Needed: an anchor for one screw that draws a drone's fuselage skin against a plywood frame.

The datum is the point where the screw's axis meets the skin's outer face, low on the left flank.

- The skin is 1.5 mm plastic, curved. The screw is a 2.9 × 9.5 mm self-tapping one, square to the skin, so it rises inward at about 20°.
- The frame is 4 mm thick, with its rear face 6 mm ahead of the datum. Beside the screw its leg is about 28 mm wide, measured inward from the skin.
- The anchor may be glued to frame and skin.
- It sees hand-tightening and engine vibration, with no other load of note.
- 20 a year, in a damp bay.

A self-tapping screw would split the edge of 4 mm plywood, so it gets a block of its own behind the frame. The block is bonded to the frame's rear face and to the skin.

It is 11 mm long, from the frame to 5 mm behind the screw. That leaves almost 4 mm of wall behind the pilot hole. Inward it reaches 16 mm, well within the frame's leg, so the whole front face is glue area.

The screw climbs as it goes in. For that reason the block reaches about 10 mm above the datum but only 7 mm below.

The pilot hole is 2.2 mm wide and ends 11 mm under the skin's outer face, deeper than the 9.5 mm screw. The outer face copies the skin's curve with a thin gap for glue.

That curve and the slanting hole would need awkward clamping on a mill. Sintered PA12 gives both directly and takes a thread-forming screw well.

The model, in build123d:

```python
"""Frame cleat left.

Drawn in the aircraft's axes: origin at the propeller hub, X aft, Y to the right, Z up. The brief's datum lies at about (781, -97.2, -102.5).
"""

import math
from bisect import bisect
from functools import cache
from itertools import accumulate
from build123d import *

BOND = 0.1  # epoxy line between shells, frames and ribs
PILOT = {2.9: 2.2}
HULL = [
    (14, 50, -112, 31, -55, 1.9, 2.8), (24, 62, -124, 39, -55, 1.9, 2.8), (45, 72, -134, 44, -55, 1.9, 2.8),
    (130, 85, -151, 54, -52, 2.0, 2.8), (235, 95, -160, 70, -45, 2.1, 3.0), (410, 104, -160, 94, -35, 2.3, 3.2),
    (560, 108, -160, 105, -25, 2.6, 3.2), (700, 108, -160, 103, -20, 2.6, 3.2), (780, 107, -155, 97, -18, 2.6, 3.0),
    (875, 105, -140, 88, -16, 2.5, 2.7), (1000, 99, -125, 79, -15, 2.4, 2.4), (1180, 86, -108, 70, -15, 2.2, 2.2),
    (1330, 72, -93, 59, -15, 2.1, 2.1), (1500, 54, -77, 48, -12, 2.0, 2.0), (1650, 38, -71, 34, -9, 2.0, 1.8),
    (1790, 23, -69, 18, -8, 2.0, 1.6), (1870, 14, -65, 7, -8, 2.0, 1.6)]
HULL_STEP = 30
HULL_DRAFT = 1.5
PRINT_T = 1.6
FLANK_SCREWS = ((734, 98), (781, 131))  # into cleats on the bay floor and the bay frame
BAY_FRAME = (771, 4)


def polar(r, degrees):
    return r * math.cos(math.radians(degrees)), r * math.sin(math.radians(degrees))


def facing(origin, z, x=None):
    return Plane(origin, x_dir=x, z_dir=z).location


def point(place, x=0, y=0, z=0):
    return (place * Pos(x, y, z)).position


def rod(a, b, d):
    a, b = Vector(a), Vector(b)
    return Solid.make_cylinder(d / 2, (b - a).length, Plane(a, z_dir=b - a))


def peg(place, d, z0, z1):
    return rod(point(place, z=z0), point(place, z=z1), d)


def block(x0, x1, y0, y1, z0, z1):
    return Solid.make_box(abs(x1 - x0), abs(y1 - y0), abs(z1 - z0), Plane((min(x0, x1), min(y0, y1), min(z0, z1))))


def cut(*tools):
    add(list(tools), mode=Mode.SUBTRACT)


def trim(tool):
    add(tool, mode=Mode.INTERSECT)


def blend(table, x):
    """The row of a table at x, on curves that pass through its rows and never overshoot them."""
    xs = [r[0] for r in table]
    k = min(max(bisect(xs, x) - 1, 0), len(xs) - 2)
    rate = lambda i: [(b - a) / (xs[i + 1] - xs[i]) for a, b in zip(table[i], table[i + 1])]
    slope = lambda i: [2 * p * q / (p + q) if p * q > 0 else 0 for p, q in zip(rate(max(i - 1, 0)), rate(min(i, len(xs) - 2)))]
    h = xs[k + 1] - xs[k]
    t = (x - xs[k]) / h
    return [(1 + 2 * t) * (1 - t) ** 2 * a + t * (1 - t) ** 2 * h * p + t * t * (3 - 2 * t) * b + t * t * (t - 1) * h * q
            for a, b, p, q in zip(table[k], table[k + 1], slope(k), slope(k + 1))]


def shifted(points, by):
    """A curve moved to its left by a wall's thickness."""
    out = []
    for k, (u, v) in enumerate(points):
        (a, b), (c, d) = points[max(k - 1, 0)], points[min(k + 1, len(points) - 1)]
        step = by / math.hypot(c - a, d - b)
        out.append((u - (d - b) * step, v + (c - a) * step))
    return out


@cache
def flank(x, inset=0):
    """The right side of the fuselage at x as (y, z) points from keel to spine, with draft from the centre seam."""
    _, half, keel, spine, mid, above, below = blend(HULL, x)
    lean, points = math.tan(math.radians(HULL_DRAFT)), []
    for rise, power, turns in ((keel - mid, below, range(100, 0, -1)), (spine - mid, above, range(101))):
        for k in turns:
            c, s = polar(1, 0.9 * k)
            y = half * c ** (2 / power) if k < 100 else 0
            points.append((y, mid + (rise - math.copysign(lean * y, rise)) * s ** (2 / power)))
    points = shifted(points, inset)
    return [(0, points[0][1]), *points[1:-1], (0, points[-1][1])]


def section(x, inset=0):
    points = [Vector(x, *p) for p in flank(x, inset)]
    run = [0, *accumulate((b - a).length for a, b in zip(points, points[1:]))]
    spots = [(bisect(run, s := run[-1] * k / 18) - 1, s) for k in range(1, 18)]
    between = [points[i] + (points[i + 1] - points[i]) * ((s - run[i]) / (run[i + 1] - run[i])) for i, s in spots]
    y, z = polar(run[-1] / 18, HULL_DRAFT)
    edge = Edge.make_spline([points[0], *between, points[-1]], [(0, y, z), (0, -y, z)], parameters=list(range(19)), scale=False)
    return Wire([edge, edge.mirror(Plane.XZ)])


@cache
def hull(x0, x1, inset=0, step=HULL_STEP):
    count = max(round((x1 - x0) / step), 2)
    return Solid.make_loft([section(x0 + (x1 - x0) * k / count, inset) for k in range(count + 1)])


def on_skin(x, degrees):
    """A place on the skin at x, so many degrees round from the spine to the right; Z points out, X aft."""
    def spot(x, turn):
        mid, points = blend(HULL, x)[4], flank(x)[::-1]
        angles = [math.degrees(math.atan2(y, z - mid)) for y, z in points]
        k = bisect(angles, turn)
        a, b = (Vector(x, *p) for p in points[k - 1:k + 1])
        return a + (b - a) * ((turn - angles[k - 1]) / (angles[k] - angles[k - 1]))
    turn, hand = (degrees, 1) if degrees < 180 else (360 - degrees, -1)
    aft = spot(x + 3, turn) - spot(x - 3, turn)
    out = aft.cross(spot(x, turn + 2) - spot(x, turn - 2))
    at, out, aft = (Vector(v.X, hand * v.Y, v.Z) for v in (spot(x, turn), out, aft))
    return facing(at, out, aft)


def screw_pair(x, degrees):
    return [on_skin(x, 360 - degrees), on_skin(x, degrees)]


def make_cleat(at, hand, x0, x1, reach, z0, z1):
    """Takes the screw at one flank, and stands so far in from it."""
    place = screw_pair(*at)[hand > 0]
    with BuildPart() as part:
        add(block(x0, x1, round(point(place).Y) - hand * reach, hand * 120, z0, z1))
        trim(hull(at[0] - 20, at[0] + 20, PRINT_T + BOND))
        cut(peg(place, PILOT[2.9], -11, 0))
    return part.part


hand = -1

x, _ = at = FLANK_SCREWS[1]
z = round(point(on_skin(*at)).Z)

result = make_cleat(at, hand, sum(BAY_FRAME), x + 5, 16, z - 7, z + 10)
```
